The sideways thruster of a small underwater vehicle stands on a cross beam between the two side plates. Design that beam. Datum: its middle, with x to port and y aft.

The side plates are 20 mm HDPE with inner faces 160 mm apart. They may be pocketed up to 3 mm deep and drilled for M5 screws from outside, and they rely on the beam to keep them square.

The thruster's foot stands on top, with two M4 threads from below at x = −51.5 and y = ±12.5 mm. It pushes with 22 N along x, 57 mm above the beam's top.

Another thruster's cable plug hangs behind the beam at x = 0, at the same height. It is 17 mm across, reaches forward to y = 16 and needs 10 mm more to be pulled off. Its locking ring, 26 mm across, is turned by hand and comes off with it.

The beam lies in sea water beside aluminium parts and is put in by hand. 150 a year.

The loads are small; what counts is location and room for the plug. Acetal neither corrodes nor forms a couple with the aluminium foot. The beam is milled to 12 mm from 15 mm plate, so its thickness fits the pockets.

It is 164 mm long and enters each plate by 2 mm, so the pockets carry the shear and hold it square. The ends have 0.5 mm lead-ins. Two M5 threads in each end, 29 mm apart and 14 mm deep, pull the plates on.

A width of 40 mm carries both foot screws with their washers. The plug needs everything behind y = 6, so the rear edge has a notch 76 mm wide that goes in to y = 4, with 8 mm corner radii.

That leaves 24 x 12 mm as the weakest section. The thrust acts 63 mm above the beam's middle and makes 1.4 N m; even if one side took it all, the stress is 2.4 MPa.

CAD program (OpenSCAD, mm):

```openscad
// Sway beam. It is notched for the heave thruster's plug.
// The origin is the middle of its underside, 6 below the brief's datum; z runs up.

$fn = 96;
eps = 0.01;

PLATE_X = 80;
SEAT = 2;
SPAN = PLATE_X + SEAT;
BEAM_T = 12;
SWAY_BEAM_W = 40;
BEAM_EDGE = 5.5;
BEAM_NOTCH = [76, 16];
NOTCH_R = 8;
BEAM_THREAD = 14;
BEAM_LEAD_IN = 0.5;
TAIL_FLANGE = 11;
TAIL_L = 26;
PYLON_SCREW = 12.5;
SWAY_X = -33;
M5_PITCH = 0.8;
M4_CLEAR = 4.5;
SIDES = [1, -1];

PYLON_Z = (TAIL_FLANGE + TAIL_L) / 2;
SWAY_SCREWS = [for (b = SIDES) [SWAY_X - PYLON_Z, b * PYLON_SCREW]];

// A flat-bottomed hole down from the origin.
module sink(d, depth) {
    translate([0, 0, -depth])
        cylinder(d = d, h = depth + eps);
}

// A blind thread, with its core hole some pitches deeper.
module tapped(d, pitch, depth, spare = 3) {
    sink(d, depth);
    sink(d - pitch, depth + spare * pitch);
}

// The threads in both ends of a cross member.
module end_screws(wide) {
    for (a = SIDES, b = SIDES)
        translate([a * SPAN, b * (wide / 2 - BEAM_EDGE), BEAM_T / 2])
            rotate([0, a * 90, 0])
                tapped(5, M5_PITCH, BEAM_THREAD);
}

// A bar with a lead-in chamfer around both ends.
module bar(wide) {
    translate([0, 0, BEAM_T / 2])
        hull() {
            cube([2 * (SPAN - BEAM_LEAD_IN), wide, BEAM_T], center = true);
            cube([2 * SPAN, wide - 2 * BEAM_LEAD_IN, BEAM_T - 2 * BEAM_LEAD_IN], center = true);
        }
}

module notch() {
    translate([0, SWAY_BEAM_W / 2, -eps])
        linear_extrude(BEAM_T + 2 * eps)
            offset(r = NOTCH_R)
                square([BEAM_NOTCH[0] - 2 * NOTCH_R, 2 * BEAM_NOTCH[1] - 2 * NOTCH_R], center = true);
}

difference() {
    bar(SWAY_BEAM_W);
    notch();
    for (p = SWAY_SCREWS)
        translate([p[0], p[1], BEAM_T])
            sink(M4_CLEAR, BEAM_T + eps);
    end_screws(SWAY_BEAM_W);
}
```
